This is the half of a toy robot's left shin that faces the other leg.

Origin: ankle axis at the leg's middle; x outward, y back, z up.
- Ankle: a 6 mm pin on the foot, from x −21 to −17.5.
- Knee, at y −16, z 54.5: a thigh tube of 7.2 to 7.5 mm passes through; the thigh's ring faces the shin at x −11.9, and the thigh's 19 mm disc lies from x −15.7 to −21. Swing ±12° at both joints.
- A link 3.5 mm thick, centred at x −7, pulls on a 3 × 16 mm steel pin at y 4.5, z 34.5, with up to 80 N. Both shin halves hold the pin.
- A second link runs down x 0, beside two 0.9 mm motor leads.
- The outer half meets this one on a plane from x 0 at z 0.5 to x −1.8 at z 52.5. Its 5 mm screw bosses end at (−4.5, −17.5, 12.5) and (−0.5, 10.5, 20.5).
- The foot's opening reaches x −21 from y −16.5 to 15, and narrows to x −11.5 at y −29 and to x −14 at y 22.3.

100,000 a year; screws enter from this side.

All the pivots and pins run sideways, so the half is drawn sideways too, and a two-plate mould forms every bore. ABS with 1.6 mm walls gives a light, tough shell. The inside creases are rounded 0.8 mm.

At the knee a tongue ends at x −11.7, 0.2 mm from the thigh's ring, with a 7.75 mm bore for the tube. At the ankle an 8.8 mm boss carries a 6.2 mm bore.

The link's pin is pressed into this half, so that it stays put while the leg is stacked. Its bore is 2.96 mm, straight, and 6 mm deep, in a boss that ends 0.2 mm from the link. The pin's other end sits in the outer half, so each side takes about 40 N, or 40 / (3 × 6) = 2.2 MPa on the ABS.

Two tubes receive the outer half's bosses in sockets 1.2 mm deep and sink the screw heads. The top stays open where links and leads pass, with edges at 3.5°.

The model, in build123d:

```python
"""Left shin inner. The origin here is on the floor at the leg's middle, with the ankle axis at y 9, z 37.5; x outward, y back, z up."""

import math
from collections import namedtuple
from functools import cache
from build123d import *

SIDE = Plane.YZ
SHARP, SOFT = 0, None  # an outline's corner: a crease, or a flowing curve; a number is a blend of that length
WALL = 1.6
DRAFT, CORE_DRAFT, SHUT_DRAFT = 1.5, 0.6, 3.5  # walls; bosses and cores; the edges of windows and posts, which the parting line climbs
CORNER_R, BEVEL_EASE = WALL / 2, 0.3  # inside corners between walls; a limb's inner bevel starts this much sooner, to leave them room
SEAM = 0.12  # each rim stands back from the parting by this, so that the bosses bear
PLAY = 0.25  # pivots, on the diameter
Screw = namedtuple("Screw", "d length head clear pilot recess boss tube")
BIG = Screw(2.3, 8, 4.4, 2.5, 1.8, 4.8, 5.0, 7.2)  # thread-forming pan heads, legs and trunk
SCREW_FLOOR, SCREW_SOCKET = 1.5, 1.2  # under the head; the boss's spigot in the tube
KNEE = (-7, 92)
ANKLE = (9, 37.5)
CALF_PIN = (13.5, 72)
LINK_T = 3.5
LINK_FLOAT = 0.2
THIGH_LINK_X = -7
LINK_PIN_D = 3
LINK_PIN_L = 16
LINK_GRIP = 0.04
ANKLE_PIN_D = 6
ANKLE_HUB_X = 17.5
SHIN = [(-15, 24, SHARP, 0.5), (-15, 36, SOFT, 1.5), (-15.3, 44, SOFT, 1.5), (-19, 60, SOFT, 1.5), (-25, 79.6, SHARP, 1.0), (-16, 85.6, SHARP, 0.6),
        (17, 85.6, 2, 0.6), (20.5, 73, SOFT, 1.0), (29.8, 58, SOFT, 1.1), (29.8, 39, SOFT, 1.1), (25, 24, SHARP, 0.5)]
SHIN_SEAM = [(0, 38), (-1.8, 90)]
SHIN_BEVEL = {1: [(11.5, 40), (9.5, 80)], -1: [(-12, 40), (-17, 80)]}
SHIN_FLANK = {1: [(20.3, 15), (20.4, 42), (20.8, 55), (17.7, 66), (14.6, 78.5), (10.5, 92)], -1: [(-20.3, 15), (-20.4, 42), (-20.5, 52), (-22.2, 57), (-21, 66), (-19.3, 79), (-18, 92)]}
SHIN_HEM = [(-25, 37.6), (0, 31.9), (10, 30.4), (36, 34)]
SHIN_SCREWS = [(-8.5, 50, -4.5, 17), (19.5, 58, -0.5, 13)]  # y, z, the boss's tip, the pilot's depth
SHIN_VENTS, VENT_L, VENT_W, VENT_TILT = [(6, 68), (8.5, 62.5), (11, 57)], 11, 2, 25
KNEE_X, KNEE_TONGUE_HALF, KNEE_TONGUE = -2.2, 9.5, [(-16.3, 80), (-16.3, 100.5, 8.5), (1, 100.5, 8.5), (1, 80)]
CALF_BOX, CALF_BOX_X = [(3.5, 60), (3.5, 89.5), (25.3, 89.5, 2), (25.3, 60)], {1: 7.9, -1: -11.2}
KNEE_DISC_D = 19
KNEE_DISC_X = {1: (11.5, 16.1), -1: (-15.7, -21)}
ENGRAVE = 0.6


def tan(degrees):
    return math.tan(math.radians(degrees))


def polar(centre, radius, degrees):
    return centre[0] + radius * math.cos(math.radians(degrees)), centre[1] + radius * math.sin(math.radians(degrees))


def x_at(line, z):
    """x at height z on a line of (x, z) points."""
    (x0, z0), (x1, z1) = next((pair for pair in zip(line, line[1:]) if z <= pair[1][1]), line[-2:])
    return x0 + (x1 - x0) * (z - z0) / (z1 - z0)


def mitres(outline):
    """How each corner moves when all sides move inward by 1."""
    points = [Vector(*p[:2]) for p in outline]
    sides = [b - a for a, b in zip(points, points[1:] + points[:1])]
    hand = math.copysign(1, sum(p.cross(s).Z for p, s in zip(points, sides)))
    inward = [Vector(-s.Y, s.X).normalized() * hand for s in sides]
    return [(a + b) / max(1 + a.dot(b), 0.3) for a, b in zip(inward[-1:] + inward, inward)]


def inset(outline, by):
    """The outline moved inward, by one amount or by one for each corner."""
    amounts = by if isinstance(by, list) else [by] * len(outline)
    return [(p[0] + m.X * d, p[1] + m.Y * d, *p[2:]) for p, m, d in zip(outline, mitres(outline), amounts)]


def rounded(outline, plane, depth, by=0.0):
    """A wire of lines and arcs through corners (u, v) or (u, v, radius), moved inward."""
    points, corners = [plane.from_local_coords((*p[:2], depth)) for p in inset(outline, by)], []
    for k, (p, m) in enumerate(zip(outline, mitres(outline))):
        at = points[k]
        if len(p) < 3:
            corners.append([at])
            continue
        a, b = (points[k - 1] - at).normalized(), (points[(k + 1) % len(points)] - at).normalized()
        convex = math.copysign(1, (a + b).dot(plane.x_dir * m.X + plane.y_dir * m.Y))
        radius, half = max(p[2] - convex * by, 0.15), math.acos(a.dot(b)) / 2
        reach = radius / math.tan(half)
        corners.append([at + a * reach, at + (a + b).normalized() * (radius / math.sin(half) - radius), at + b * reach])
    edges = []
    for corner, following in zip(corners, corners[1:] + corners[:1]):
        edges += [Edge.make_three_point_arc(*corner)] if len(corner) > 1 else []
        edges.append(Edge.make_line(corner[-1], following[0]))
    return Wire(edges)


def prism(plane, outline, start, end, draft=DRAFT, by=0.0):
    """An outline, true at start, drawn along the plane's normal to end and narrowing by the draft."""
    if not draft:
        return Solid.extrude(Face(rounded(outline, plane, start, by)), plane.z_dir * (end - start))
    return Solid.make_loft([rounded(outline, plane, start, by), rounded(outline, plane, end, by + abs(end - start) * tan(draft))], ruled=True)


def box(u0, u1, v0, v1, *radius):
    return [(u0, v0, *radius), (u1, v0, *radius), (u1, v1, *radius), (u0, v1, *radius)]


def cone(plane, at, d, tip, root, draft=CORE_DRAFT):
    """A boss or a cored hole: d across at its tip, growing by the draft toward its root."""
    base = Plane(plane.from_local_coords((*at[:2], tip)), x_dir=plane.x_dir, z_dir=plane.z_dir * math.copysign(1, root - tip))
    length = abs(root - tip)
    return Solid.make_cone(d / 2, d / 2 + length * tan(draft), length, base) if draft else Solid.make_cylinder(d / 2, length, base)


def turned(plane, at, profile):
    """A profile of (radius, depth) or (radius, depth, corner radius) points turned about the plane's normal through at."""
    section = Plane(plane.from_local_coords((*at[:2], 0)), plane.x_dir, -plane.y_dir)
    return Solid.revolve(Face(rounded(profile, section, 0)), 360, Axis(section.origin, plane.z_dir))


def round_end(solid, way, radius):
    """The solid with the edges of its end that way rounded."""
    return solid.fillet(radius, solid.faces().sort_by(Axis((0, 0, 0), way))[-1].edges()) if radius else solid


def flowing(points, corners):
    """A closed wire that creases at the SHARP points and flows past the others. The first point is SHARP."""
    edges, poles = [], [points[0]]
    for k in range(1, len(points) + 1):
        before, at, after, corner = points[k - 1], points[k % len(points)], points[(k + 1) % len(points)], corners[k % len(points)]
        if corner:
            poles += [at + (before - at) * min(corner / (before - at).length, 0.4), at, at + (after - at) * min(corner / (after - at).length, 0.4)]
            continue
        poles.append(at)
        if corner == SHARP:
            spans = len(poles) - 2
            edges.append(Edge.make_bspline(poles, [0, 0, *(i / spans for i in range(spans + 1)), 1, 1], 2) if spans else Edge.make_line(*poles))
            poles = [at]
    return Wire(edges)


def outside(flank, side, corner=SOFT):
    """All that lies on that side of a line of (x, z) points, from front to back."""
    far = side * 80
    outline = [(*flank[0], SHARP), *((*p, corner) for p in flank[1:-1]), (*flank[-1], SHARP), (far, flank[-1][1], SHARP), (far, flank[0][1], SHARP)]
    return Solid.extrude(Face(flowing([Vector(x, -70, z) for x, z, _ in outline], [p[2] for p in outline])), (0, 140, 0))


def limb(outline, side, seam, bevel, flank, wall=0.0, corner=SOFT, crown=2.5):
    """One side of a limb: its outline stands on the seam, is crowned out to the bevel line, and bevelled from there to the flank."""
    rings, near, far = [], x_at(seam, outline[0][1]) - side * 10, side * (max(abs(x) for x, _ in flank) + 4)
    crowned = [wall + side * (x_at(bevel, p[1]) - x_at(seam, p[1])) * tan(crown) for p in outline]
    edge = [x_at(flank, p[1]) + side * 1.2 for p in outline]
    bevelled = [d + p[3] * max(side * (x - x_at(bevel, p[1])), 0.5) for d, p, x in zip(crowned, outline, edge)]
    for xs, by in (([near] * len(outline), [wall + side * (near - x_at(seam, p[1])) * tan(crown) for p in outline]),
                   ([x_at(bevel, p[1]) - side * wall / 2 for p in outline], crowned), ([x - side * wall / 2 for x in edge], bevelled), ([far] * len(outline), bevelled)):
        rings.append(flowing([Vector(x, *p[:2]) for x, p in zip(xs, inset(outline, by))], [p[2] for p in outline]))
    line = [(x_at(flank, z), z) for z in (flank[0][1] - 10, *(z for _, z in flank[1:-1]), flank[-1][1] + 10)]
    return Solid.make_loft(rings, ruled=True).cut(outside([(x - side * wall * 1.05, z) for x, z in line], side, corner))


def limb_room(outline, side, seam, bevel, flank, low, high, crown=2.5):
    """The room inside a limb, with the creases rounded that reach between those heights."""
    room = limb(outline, side, seam, [(x - side * BEVEL_EASE, z) for x, z in bevel], flank, WALL, crown=crown).solid()
    creases = room.edges() - room.faces().sort_by(Axis.X, reverse=side < 0)[0].edges()
    return room.fillet(CORNER_R, [edge for edge in creases if edge.bounding_box().max.Z > low and edge.bounding_box().min.Z < high])


def other_side(side, seam=((0, 0), (0, 1))):
    """What the half on that side leaves to the other half."""
    return outside([(x_at(seam, z) + side * SEAM, z) for z in (-130, 300)], -side)


def screw_posts(plane, screws, heads, side, size, reach=40):
    """Tubes in the half where the heads lie, bosses in the other. screws: (u, v, the boss's tip, the pilot's depth)."""
    if side == heads:
        return [cone(plane, s, size.tube, s[2] - side * SCREW_SOCKET, side * reach) for s in screws]
    return [cone(plane, s, size.boss, s[2], side * reach) for s in screws]


def screw_holes(plane, screws, heads, side, size):
    """Recess, clearance hole and socket in the tubes; pilot holes with a lead-in in the bosses."""
    if side != heads:
        r = size.pilot / 2
        return [turned(plane, s, [(0, s[2] - side), (r + 0.35, s[2] - side), (r + 0.35, s[2]), (r + 0.04, s[2] + side * 0.4), (r + 0.04 - s[3] * tan(CORE_DRAFT), s[2] + side * s[3]), (0, s[2] + side * s[3])]) for s in screws]
    socket, clear, recess = size.boss / 2 + 0.06, size.clear / 2, size.recess / 2
    steps = [(0, -3), (socket + 0.1, -3), (socket, 0), (clear, 0), (clear, SCREW_FLOOR), (recess, SCREW_FLOOR), (recess + 40 * tan(CORE_DRAFT), SCREW_FLOOR + 40), (0, SCREW_FLOOR + 40)]
    return [turned(plane, s, [(r, s[2] + side * depth) for r, depth in steps]) for s in screws]


def pin_seat(at, d, mouth, floor, end=None, draft=CORE_DRAFT):
    """A bore along x with a lead-in, from its mouth to the floor that its pin stops on, where it is d across, and cored on to end."""
    way, r = math.copysign(1, floor - mouth), d / 2
    wide = r + abs(floor - mouth) * tan(draft)
    core = [(0, floor)] if end is None else [(r - 0.4, floor), (r - 0.6, end), (0, end)]
    return turned(SIDE, at, [(0, mouth - way), (wide + 0.35, mouth - way), (wide + 0.3, mouth), (wide, mouth + way * 0.3), (r, floor), *core])


def slot(centre, length, width, degrees):
    """A round-ended outline."""
    corners = box(-length / 2, length / 2, -width / 2, width / 2)
    return [(*polar(polar(centre, u, degrees), v, degrees + 90), width * 0.42) for u, v in corners]


@cache
def shin_body(side, wall=0.0):
    seam, tongue = x_at(SHIN_SEAM, KNEE[1]), KNEE_X + side * (KNEE_TONGUE_HALF - wall)
    shape = SHIN, side, SHIN_SEAM, SHIN_BEVEL[side], SHIN_FLANK[side]
    with BuildPart() as body:
        add(limb_room(*shape, ANKLE[1], KNEE[1]) if wall else limb(*shape))
        add(cone(SIDE, KNEE, KNEE_DISC_D + 1 + 2 * wall, KNEE_DISC_X[side][0] - side * (0.4 + wall), side * 30, DRAFT), mode=Mode.SUBTRACT)  # room for the thigh's discs
        for outline, end in ((KNEE_TONGUE, tongue), ([p[:2] for p in CALF_BOX] if wall else CALF_BOX, CALF_BOX_X[side] - side * wall)):
            add(round_end(prism(SIDE, outline, seam - side * 5, end, by=wall - 5 * tan(DRAFT)), (side, 0, 0), wall / 2))
    return body.part


def shin_half(side):
    link = THIGH_LINK_X + side * (LINK_T / 2 + LINK_FLOAT)  # the face that the thigh link runs against
    with BuildPart() as hollow:
        add([shin_body(side, WALL), other_side(side, SHIN_SEAM)])
        add(prism(SIDE, SHIN_HEM + [(36, 15), (-25, 15)], -side * 4, side * 25, 1))
        add(prism(SIDE, box(-3.9, CALF_BOX[-1][0] - WALL - 0.1, 81, 102), x_at(SHIN_SEAM, KNEE[1]) - side / 2, CALF_BOX_X[side] - side * (WALL + 0.3), SHUT_DRAFT))  # links and leads pass here
        add(screw_posts(SIDE, SHIN_SCREWS, -1, side, BIG), mode=Mode.SUBTRACT)
        add(cone(SIDE, CALF_PIN, 6.4, link, side * 30), mode=Mode.SUBTRACT)
        add(cone(SIDE, ANKLE, ANKLE_PIN_D + 2.8, side * ANKLE_HUB_X, side * 30), mode=Mode.SUBTRACT)
    with BuildPart() as half:
        add(shin_body(side))
        add(hollow.part, mode=Mode.SUBTRACT)
        add(screw_holes(SIDE, SHIN_SCREWS, -1, side, BIG), mode=Mode.SUBTRACT)
        add(cone(SIDE, ANKLE, ANKLE_PIN_D + PLAY - 0.05, side * (ANKLE_HUB_X - 1), side * 25), mode=Mode.SUBTRACT)
        add(cone(SIDE, KNEE, (BIG.boss + 0.05 if side > 0 else BIG.tube + 0.3) + PLAY, KNEE_X, KNEE_X + side * 11, 0), mode=Mode.SUBTRACT)
        if side < 0:  # the calf pin is pressed into this half, and enters the other
            add(pin_seat(CALF_PIN, LINK_PIN_D - LINK_GRIP, link, THIGH_LINK_X - LINK_PIN_L / 2, -17.5, 0), mode=Mode.SUBTRACT)
        else:
            add(pin_seat(CALF_PIN, LINK_PIN_D + 0.05, link, THIGH_LINK_X + LINK_PIN_L / 2 + 0.2, 13), mode=Mode.SUBTRACT)
            add(shin_vents(), mode=Mode.SUBTRACT)
    return half.part


def shin_vents():
    with BuildPart() as vents:
        add([prism(SIDE, slot(at, VENT_L, VENT_W, VENT_TILT), 15, 25, -DRAFT) for at in SHIN_VENTS])
        add(outside([(x - ENGRAVE, z) for x, z in SHIN_FLANK[1]], -1), mode=Mode.SUBTRACT)
    return vents.part


@cache
def make_left_shin_inner():
    return shin_half(-1)


result = make_left_shin_inner()
```
